Background: in a prosthetic foot, a clamp under the tail of a spring blade carries a pivot. This piece lies on top of the blade and spreads the load of the clamp's two screws. Datum: x forward from the pivot's axis, y from the mid-plane, z from the blade's top.

- Screws at x 16.5, y ±14.5: M5, 20 long, heads 13 across, 7 kN each. The clamp's thread starts 5.5 below the blade's top, and at least 7.5 must engage.
- The blade is 44 wide; its rear corners run through (6, ±22), (-4, ±19) and (-11, ±5). The clamp ends at x 24.
- Two ears of the clamp rise through the blade, within y ±13.8 and behind x 9.3.
- Between them turns a link's eye, 12 in radius and 9 wide.
- Splashes of water. 1,500 pieces a year.

The ears and the eye take the middle of the space, so the plate becomes a U, open to the rear. Its notch is 28 wide and clears the ears by 0.2. A narrower slot, 12.2 wide, runs on to x 14, 2 mm ahead of the eye.

Each head presses on 7,000 / 109 = 64 MPa, which aluminium 7075 bears easily. The plate is milled from flat bar, faced to thickness and anodised against the wet.

It is 6 mm thick. Of the 20 mm screw, 6 + 5.5 lies above the clamp's thread, which leaves 8.5 engaged.

The 5.5 holes have their centres 7.5, or 1.5 screw diameters, from the side and front edges. Outside, the plate follows the blade and clamp, with a facet on each rear corner and small chamfers on top.

The part in CadQuery (millimetres):

```python
"""Rear plate."""

import cadquery as cq

TAIL_HALF = 22
TAIL_CORNERS = [(-11, 5, 0), (-4, 19, 4), (6, TAIL_HALF, 25)]
NOTCH_HALF, NOTCH_X, NOTCH_R = 14, 9.5, 3.5
REAR_FRONT, REAR_CORNER = 24, 2
REAR_SCREW_X, REAR_SCREW_Y = 16.5, 14.5
REAR_SCREW_HOLE = 5.5
PLATE_T, PLATE_FACET = 6, 3
EYE_SLOT_X, EYE_SLOT_R = 14, 3.5
FORK_SLOT_HALF = 6.1
LEAD = 0.4  # chamfer round the outside of the top face
FAR = 100  # a cut that goes right through


def opening(x, half, radius):
    """A cutter open to the rear, with its two front corners rounded."""
    return (
        cq.Workplane("XY")
        .box(FAR + x, 2 * half, PLATE_T, centered=(False, True, False))
        .translate((-FAR, 0, 0))
        .edges("|Z and >X")
        .fillet(radius)
    )


def notch():
    """The plate's notch, in which the clamp's two ears stand."""
    return opening(NOTCH_X, NOTCH_HALF, NOTCH_R)


def eye_slot():
    return opening(EYE_SLOT_X, FORK_SLOT_HALF, EYE_SLOT_R)


REAR_SCREWS = [(REAR_SCREW_X, y) for y in (-REAR_SCREW_Y, REAR_SCREW_Y)]


def rear_blank():
    """The plate's outline, (x, y, radius) corners on both sides of the x axis, extruded."""
    corners = TAIL_CORNERS + [(REAR_FRONT, TAIL_HALF, REAR_CORNER)]
    points = [(x, y) for x, y, _ in corners] + [(x, -y) for x, y, _ in corners[::-1]]
    blank = cq.Workplane("XY").polyline(points).close().extrude(PLATE_T)
    for x, _, radius in corners:
        if radius:
            blank = blank.edges("|Z").filter(lambda e: abs(e.Center().x - x) < 0.01).fillet(radius)
    return blank


def plate_facet_line():
    """Where the facet on a rear corner of the plate meets its top face, for y > 0."""
    (x0, y0, _), (x1, y1, _) = TAIL_CORNERS[1:]
    return (x0, y0 - PLATE_FACET), (x1 + PLATE_FACET, y1 - 0.5)


def make_rear_plate():
    (x0, y0), (x1, y1) = plate_facet_line()
    way = cq.Vector(x1 - x0, y1 - y0, 0).normalized()
    facet = cq.Plane(origin=(x0, y0, PLATE_T), xDir=way, normal=(-way.y, way.x, 1))
    facet_cut = cq.Workplane(facet).rect(FAR, FAR).extrude(FAR)
    screw_holes = cq.Workplane("XY").pushPoints(REAR_SCREWS).circle(REAR_SCREW_HOLE / 2).extrude(PLATE_T)
    return (
        rear_blank()
        .faces(">Z")
        .edges()
        .chamfer(LEAD)
        .cut(notch())
        .cut(eye_slot())
        .cut(facet_cut)
        .cut(facet_cut.mirror("XZ"))
        .cut(screw_holes)
    )


result = make_rear_plate()
```
